Four wheels carry a robot over the tiles, liner and walls of a swimming pool. The tyre gives them grip under water.

- Finished wheel: 166 mm diameter.
- Rim seat: 157.4 mm diameter outboard, widening to 158 mm inboard, 27 mm wide.
- Rim's inboard edge: twelve notches, 8 mm wide and 4 mm deep, open outward.
- Rim's outboard face: a collar of 138 mm diameter that stands out 2.2 mm.
- Torque: up to 10 N m if one wheel jams.
- Load: about 17 N a wheel on dry ground, less under water.
- It must not creep round the rim or walk off sideways when the robot turns, and a worn one should be replaceable.
- Chlorinated water and sun; 40,000 a year.

Grip on wet tile and resistance to chlorine lead to EPDM. Each tyre is pressed from a weighed charge and stripped off its core, so undercuts cost nothing.

Sixty rounded cross ribs, 1.7 mm deep, form a 27 mm tread. About 2.8 mm of rubber remains under the grooves.

A wet rubber fit can creep, so torque goes through twelve lugs in the rim's notches. 10 N m at 78 mm radius is 128 N, or 11 N a lug. On a face of about 1.5 x 4 mm that is 1.8 MPa.

Against sideways scrubbing the tyre hooks over both edges of the rim. Inboard a 2.5 mm lip reaches 1.8 mm inward from the bore. Outboard a side wall covers the rim's face down to the collar. The bore is 0.4 mm smaller than the rim outboard and 1 mm smaller inboard, so it sits snug, yet it can be stretched on and off without glue.

CAD program (FreeCAD, mm):

```python
"""Tyre."""

import FreeCAD as App
import Part
from FreeCAD import Vector
from math import cos, radians, sin, tan

PLAY = 0.3
UP = Vector(0, 0, 1)
WHEEL_R = 83
TREAD_W = 27
TYRE_W = 32
TREAD_RIBS = 60
TREAD_DEPTH = 1.7
RIM_R = 78.7
RIM_RING_R = 69
TYRE_LIP, TYRE_LUGS, TYRE_LUG = 2.5, 12, (8, 4)


def oblong(at, size, z, grow=0):
    x, y = size[0] / 2 + grow, size[1] / 2 + grow
    corners = [(-x, -y), (x, -y), (x, y), (-x, y), (-x, -y)]
    return Part.makePolygon([Vector(at[0] + dx, at[1] + dy, z) for dx, dy in corners])


def turned(points):
    """A profile of (r, z) revolved about Z."""
    profile = Part.makePolygon([Vector(r, 0, z) for r, z in points + points[:1]])
    return Part.Face(profile).revolve(Vector(0, 0, 0), UP, 360)


def around(radius, count, first=0):
    angles = [radians(first + 360 * k / count) for k in range(count)]
    return [Vector(radius * cos(a), radius * sin(a), 0) for a in angles]


def tyre_lugs():
    """The lugs inside the tyre, which sit in notches in the edge of the rim."""
    # Full size at z = 1, narrowing by 3 degrees; the foot is sunk in the lip
    sections = [
        oblong((RIM_R - 0.5, 0), (3, TYRE_LUG[0]), z, -(z - 1) * tan(radians(3)))
        for z in (2, TYRE_LUG[1] + TYRE_LIP)
    ]
    lug = Part.makeLoft(sections, True, True)
    return [lug.rotated(Vector(0, 0, 0), UP, 360 * (k + 0.5) / TYRE_LUGS) for k in range(TYRE_LUGS)]


root, pitch = WHEEL_R - TREAD_DEPTH, 360 / TREAD_RIBS
crests, flutes = around(WHEEL_R, TREAD_RIBS), around(root, TREAD_RIBS, pitch / 2)
before, after = (around(WHEEL_R - 0.4 * TREAD_DEPTH, TREAD_RIBS, way * pitch / 5) for way in (-1, 1))
edges = []
for k in range(TREAD_RIBS):
    edges.append(Part.Arc(after[k - 1], flutes[k - 1], before[k]).toShape())
    edges.append(Part.Arc(before[k], crests[k], after[k]).toShape())
tread = Part.Face(Part.Wire(edges)).extrude(UP * TREAD_W)
tread = tread.cut(Part.makeCylinder(RIM_R + 1, TREAD_W + 2, Vector(0, 0, -1)))

body = turned([
    (RIM_R - 2, 0),
    (root - 0.6, 0),
    (root - 0.6, TYRE_W - 1.5),
    (root - 1.6, TYRE_W),
    (RIM_RING_R + PLAY, TYRE_W),
    (RIM_RING_R + PLAY, TYRE_W - TYRE_LIP),
    (RIM_R - 0.2, TYRE_W - TYRE_LIP),
    (RIM_R - 0.2, TYRE_LIP),
    (RIM_R - 2, TYRE_LIP),
])
tyre = tread.fuse(body).removeSplitter()
tyre = tyre.multiFuse(tyre_lugs()).removeSplitter()

result = tyre
Part.show(result)
```
